The track units of a washing robot stand off from its body, to leave room for a shaft coupling. Four distance pieces per side hold each unit's plate parallel to the body wall; that is 1,600 pieces a year.

The faces to be joined are 56 mm apart. On one side is a 2 mm aluminium wall, on the other a 4 mm aluminium plate, both with 6.6 mm holes for M6 x 16 screws, which are driven from the outer faces. The track carries 190 N, 94 mm out from the wall. Its pieces sit in two rows 44 mm apart, so each one sees about 50 N across and 200 N along its length. Expect water and dirt. There is plenty of room around them.

A plain round bar with a thread in each end is enough. It is 16 mm 6061 bright bar, sawn, faced to 56 mm and tapped M6. Only the length between the faces matters, since it sets the track parallel, so the bar's own skin stays as it is.

The diameter comes from the thin wall. Round a 6.6 mm hole, a 16 mm end leaves a broad ring to press on the 2 mm sheet. In bending it has much to spare: 50 N x 56 mm over about 394 mm³ is 7 MPa.

The screws enter 14 mm through the wall and 12 mm through the plate. The threads are 16 mm deep, so neither screw bottoms, and solid metal remains between the two holes. The ends have 0.5 mm chamfers. Both are alike, so the piece cannot be fitted the wrong way round.

The model, in OpenSCAD:

```openscad
// Plate spacer.

$fn = 96;

PLATE = 4;
EDGE = 0.5;  // chamfer of the bar's ends
SIDES = [-1, 1];  // ends of the bar: bottom, top
TUB_Y = 190;
WEB_Y = 317;
BELT_W = 60;
TRACK_ROOM = BELT_W + 7;  // between inner plate and rail
INNER_Y = WEB_Y - TRACK_ROOM;
SPACER_D = 16;
SPACER_L = INNER_Y - PLATE - TUB_Y;
SPACER_THREAD = 16;
eps = 0.01;

// Plain round length with chamfered ends.
module bar(d, z0, z1, edge = EDGE) {
    rotate_extrude()
        polygon([
            [0, z0],
            [d / 2 - edge, z0],
            [d / 2, z0 + edge],
            [d / 2, z1 - edge],
            [d / 2 - edge, z1],
            [0, z1]
        ]);
}

// A blind thread, and the tap drill's hole and point beyond it, rising from z = 0.
module tapped_hole(d, depth, pitch) {
    core = d - pitch;
    full = depth + 2 * pitch;
    rotate_extrude()
        polygon([
            [0, -eps],
            [d / 2, -eps],
            [d / 2, depth],
            [core / 2, depth],
            [core / 2, full],
            [0, full + 0.3 * core]
        ]);
}

difference() {
    bar(SPACER_D, -SPACER_L / 2, SPACER_L / 2);
    for (s = SIDES)
        translate([0, 0, s * SPACER_L / 2])
            rotate([s > 0 ? 180 : 0, 0, 0])
                tapped_hole(6, SPACER_THREAD, 1);
}
```
